In a small relay the yoke carries flux from the core's tail to the armature, about 18 µWb at pull-in, and supports the whole magnet. Take heights from the base's outer face and depths from the yoke's back face. The core's 3.8 mm spigot is 9.6 mm deep, with its shoulder at height 19.8; the bobbin on that axis has a round upper flange of 14.6 mm and a lower one whose straight back edge lies at depth 1.7. The armature, 11 mm wide and 1.5 mm thick, rocks by 2.5° on an edge at the back face, height 9.4, and must be guided sideways; its two ears, 15.4 mm across, lie behind the yoke and above the towers. The base has two sockets 3.0 x 1.6 mm at ±8.25 mm across, from height 2.2 to tower tops at 7.75. A leaf 0.2 mm thick lies on the back, with slots 1.6 mm wide at ±6 mm, height 15.2. The cover allows height 21.4. Pure iron can't be processed, and damp air reaches the part; 1,000,000 are made a year.

An L of 1.5 mm DC01 steel fits behind and over the bobbin, stamped and bent in a progressive die. It is 19 mm wide, so the full section is 28.5 mm² and 18 µWb gives only 0.63 T; ordinary steel is good enough. Copper plating keeps rust off while the layer is unbroken.

The 0.8 mm inside bend radius keeps the corner clear of the bobbin. The top ends at height 21.3 and has a 3.9 mm hole for the core's spigot.

Below, two legs stand 11.4 mm apart and guide the armature with 0.2 mm play a side. The edge between them is the hinge. Each leg has a shoulder for the tower's top and a prong 2.5 mm wide. Barbs widen the prong to 3.1 mm, so they bite 0.05 mm a side in the socket.

Two 1.5 mm pegs are half-sheared out of the back face and headed over the leaf, which saves loose rivets.

CAD program (FreeCAD, mm):

```python
"""Yoke. The outer edge between its legs is the armature's hinge."""

import math

import FreeCAD as App
import Part
from FreeCAD import Vector

BLADE_T = 0.8
SHOCK_GAP = 0.15
CONTACT_H = 0.7
GAP, OVERTRAVEL, NC_ARM_Z = 0.4, 0.3, 4.4  # set by bending the fixed contacts' arms before the cover goes on
EYE_T = 0.4
YOKE_T, YOKE_W, YOKE_Y, YOKE_TOP, YOKE_NOSE, YOKE_BEND_R, NOSE_R = 1.5, 19, 10, 21.3, 5.5, 0.8, 4
PRONG_W, PRONG_Z, BARB, BARB_L, BARB_PITCH = 2.5, 2.5, 0.3, 1.2, 2
CORE_Y = 0.4
SPIGOT_D = 3.8
CORE_PLAY = 0.1
ARMATURE_T = 1.5
ARMATURE_W = 11
HINGE_PLAY = 0.2
PEG_D = 1.5
PEG_RISE = 0.6
PEG_HEAD_D = 2.3
YOKE_PEG_X = 6
YOKE_PEG_Z = 5.8
LEAF_T = 0.2
NC_FACE = NC_ARM_Z + BLADE_T + CONTACT_H
POLE_Z = NC_FACE + CONTACT_H + EYE_T + LEAF_T + ARMATURE_T + GAP + OVERTRAVEL
LEG_X, PRONG_X = ARMATURE_W / 2 + HINGE_PLAY, (YOKE_W - PRONG_W) / 2
TOWER_Z = POLE_Z - ARMATURE_T - SHOCK_GAP  # the yoke's shoulders stand here, and a knock throws the armature's ears no further
BARBS = [corner for z in (PRONG_Z, PRONG_Z + BARB_PITCH) for corner in (
    (PRONG_W / 2, z, BARB), (PRONG_W / 2 + BARB, z + BARB_L, 0), (PRONG_W / 2, z + BARB_L, BARB / 2))]
YOKE_LEGS = [(LEG_X, POLE_Z, HINGE_PLAY), (LEG_X, TOWER_Z, BARB), (PRONG_X - PRONG_W / 2, TOWER_Z, BARB / 2),
             *[(PRONG_X - x, z, r) for x, z, r in reversed(BARBS)], *[(PRONG_X + x, z, r) for x, z, r in BARBS]]


def mirrored(half):
    return [(-x, y, r) for x, y, r in reversed(half)]


def outline(right):
    """A stamped outline as a face, from its right half."""
    corners = right + mirrored(right)
    points = [Vector(x, y, 0) for x, y, r in corners]
    bends = []
    for i, (x, y, r) in enumerate(corners):
        point = points[i]
        if r:
            back = (points[i - 1] - point).normalize()
            ahead = (points[(i + 1) % len(points)] - point).normalize()
            half_angle = back.getAngle(ahead) / 2
            setback = r / math.tan(half_angle)
            middle = point + (back + ahead).normalize() * (r / math.sin(half_angle) - r)
            bends.append((point + back * setback, middle, point + ahead * setback))
        else:
            bends.append((point, point, point))
    edges = []
    for i, (start, middle, end) in enumerate(bends):
        edges.append(Part.LineSegment(bends[i - 1][2], start).toShape())
        if corners[i][2]:
            edges.append(Part.Arc(start, middle, end).toShape())
    return Part.Face(Part.Wire(edges))


def pegs(body, x, z, thickness, staked):
    """Two half-sheared pegs on a face, headed over the leaf once it is fitted."""
    rise = PEG_RISE * thickness
    along = Vector(0, 1, 0)
    for peg_x in (-x, x):
        body = body.fuse(Part.makeCylinder(PEG_D / 2, LEAF_T if staked else rise, Vector(peg_x, 0, z), along))
        body = body.cut(Part.makeCylinder(PEG_D / 2, rise, Vector(peg_x, -thickness, z), along))
        if staked:
            head_h = (rise - LEAF_T) * (PEG_D / PEG_HEAD_D) ** 2
            body = body.fuse(Part.makeCylinder(PEG_HEAD_D / 2, head_h, Vector(peg_x, LEAF_T, z), along))
    return body


staked = True

bend_y, bend_z = -YOKE_T - YOKE_BEND_R, YOKE_TOP - YOKE_T - YOKE_BEND_R
legs = (
    outline(YOKE_LEGS + [(YOKE_W / 2, bend_z, 0)])
    .rotated(Vector(0, 0, 0), Vector(1, 0, 0), 90)
    .extrude(Vector(0, -YOKE_T, 0))
)
bend = Part.makePlane(YOKE_W, YOKE_T, Vector(-YOKE_W / 2, -YOKE_T, bend_z)).revolve(
    Vector(0, bend_y, bend_z), Vector(1, 0, 0), 90)
top = outline([(YOKE_W / 2, CORE_Y - YOKE_Y - YOKE_NOSE, NOSE_R), (YOKE_W / 2, bend_y, 0)])
top = top.translated(Vector(0, 0, YOKE_TOP - YOKE_T)).extrude(Vector(0, 0, YOKE_T))
top = top.cut(Part.makeCylinder(
    (SPIGOT_D + CORE_PLAY) / 2, 3 * YOKE_T, Vector(0, CORE_Y - YOKE_Y, YOKE_TOP - 2 * YOKE_T)))
yoke = legs.fuse(bend).fuse(top).removeSplitter()
yoke = pegs(yoke, YOKE_PEG_X, POLE_Z + YOKE_PEG_Z, YOKE_T, staked)

result = yoke.removeSplitter()
Part.show(result)
```
